Please design the last gear of a toy's gear train. It drives the crank, but must let go when a child holds a leg.

It sits on a 4.6 mm steel shaft with two flats, and has to turn on it when it slips. Distances run along the shaft from the face that backs the gear, which is the end of an acetal hub, 6.4 mm across, pressed on the shaft:
- driving pinion: nylon, 10 teeth, module 0.5, shift +0.3, axis 12.5 mm away, face 0 to 2.8. Reduction 4:1.
- a wheel of 7.9 mm radius on the pinion's axis, from 2.8 to 5
- a nylon cam, keyed to the shaft, with its end face at 3.2. It has four radial grooves at 90°, 0.66 deep and 0.36 wide at the bottom, with flanks at 27° to the face, on a hub 7.6 mm across. A spring presses it on with 20 N.

The shaft turns at 74 rpm with 50 mN m, and the drive slips at up to 90 mN m. The works are greased. 300,000 a year.

The gear is half of a slip clutch, so its teeth and the clutch's dogs belong in one moulding. Acetal runs well against nylon pinion and nylon cam, and slides on the steel shaft. Against the acetal hub behind it, it would wear and squeak if dry, but that face is greased and rubs only while the clutch slips.

A 4:1 ratio at 12.5 mm centres gives 40 teeth of module 0.5. A shift of -0.3 matches the pinion's. The face is 2.2 mm wide, which leaves 0.6 mm to the wheel beside it. At 90 mN m the teeth carry 90 / 10 = 9 N.

A hub of 7.6 mm reaches to the cam's face and clears that wheel by 0.85 mm. Four dogs stand on it, 0.6 mm high and 0.3 mm wide at the top, so they bear on the grooves' flanks and not on their floors. Flanks at 27° turn excess torque into a push that lifts the cam.

The bore is 4.7 mm and round, so the shaft's flats do not drive it. Teeth and dogs are sunk in the same side of the mould and run true to each other.

CAD program (CadQuery, mm):

```python
"""Output gear. The shaft runs along y: the face that backs the gear lies at y = -8, and the cam lies toward +y."""

import math
import cadquery as cq


def polar(centre, radius, angle):
    return centre[0] + radius * math.cos(math.radians(angle)), centre[1] + radius * math.sin(math.radians(angle))


MODULE, SHIFT, BACKLASH = 0.5, 0.3, 0.08
OUTPUT_TEETH = 40
SHAFT_D = 4.6
OUTPUT_WHEEL = (-8, -5.8)
DOG_D, DOG_Y, DOG_H, DOG_TOP, DOG_FLANK, DOGS = 7.6, -4.8, 0.6, 0.3, 63, 4


def gear(teeth, shift, span):
    """Involute teeth of 20 degrees, the first one toward +x."""
    pitch, angle = MODULE * teeth / 2, math.radians(20)
    base, root, tip = pitch * math.cos(angle), pitch - (1.25 - shift) * MODULE, pitch + (1 + shift - 0.12 * (shift > 0)) * MODULE
    involute = lambda r: math.tan(a := math.acos(min(base / r, 1))) - a
    half = lambda r: math.degrees((MODULE * (math.pi / 2 + 2 * shift * math.tan(angle)) - BACKLASH) / (2 * pitch) + involute(pitch) - involute(r))
    point = lambda r, hand, k: polar((0, 0), r, 360 * k / teeth + hand * half(r))
    start = max(base, root)
    middle = (start + tip) / 2
    outline = cq.Workplane("XZ", origin=(0, span[1], 0)).moveTo(*point(root, -1, 0))
    for k in range(teeth):
        if root < base:
            outline = outline.lineTo(*point(start, -1, k))
        outline = (
            outline.threePointArc(point(middle, -1, k), point(tip, -1, k))
            .lineTo(*point(tip, 1, k))
            .threePointArc(point(middle, 1, k), point(start, 1, k))
        )
        if root < base:
            outline = outline.lineTo(*point(root, 1, k))
        if k < teeth - 1:
            outline = outline.lineTo(*point(root, -1, k + 1))
    return outline.close().extrude(span[1] - span[0])


def dogs():
    """The clutch's radial teeth. Greased, and with the cam's drag on the shaft's flats, they slip at 60 to 90 mN m, 1.2 to 1.8 times the shaft's load of 50."""
    root, tip = DOG_Y - 0.2, DOG_Y + DOG_H
    top = DOG_TOP / 2
    foot = top + (tip - root) * math.tan(math.radians(DOG_FLANK))
    bar = (
        cq.Workplane("YZ", origin=(1.2, 0, 0))
        .polyline([(root, -foot), (tip, -top), (tip, top), (root, foot)])
        .close()
        .extrude(DOG_D / 2 + 1 - 1.2)
        .intersect(cq.Workplane("XZ").circle(DOG_D / 2 - 0.1).extrude(10))
    )
    return [bar.rotate((0, 0, 0), (0, 1, 0), 360 * k / DOGS) for k in range(DOGS)]


output = gear(OUTPUT_TEETH, -SHIFT, OUTPUT_WHEEL).union(
    cq.Workplane("XZ", origin=(0, DOG_Y, 0)).circle(DOG_D / 2).extrude(DOG_Y - OUTPUT_WHEEL[1])
)
for dog in dogs():
    output = output.union(dog)

# it turns on the shaft when the clutch slips
result = output.copyWorkplane(cq.Workplane("XZ", origin=(0, OUTPUT_WHEEL[0], 0))).cskHole(
    SHAFT_D + 0.1, SHAFT_D + 0.1 + 2 * 0.3, 90
)
```
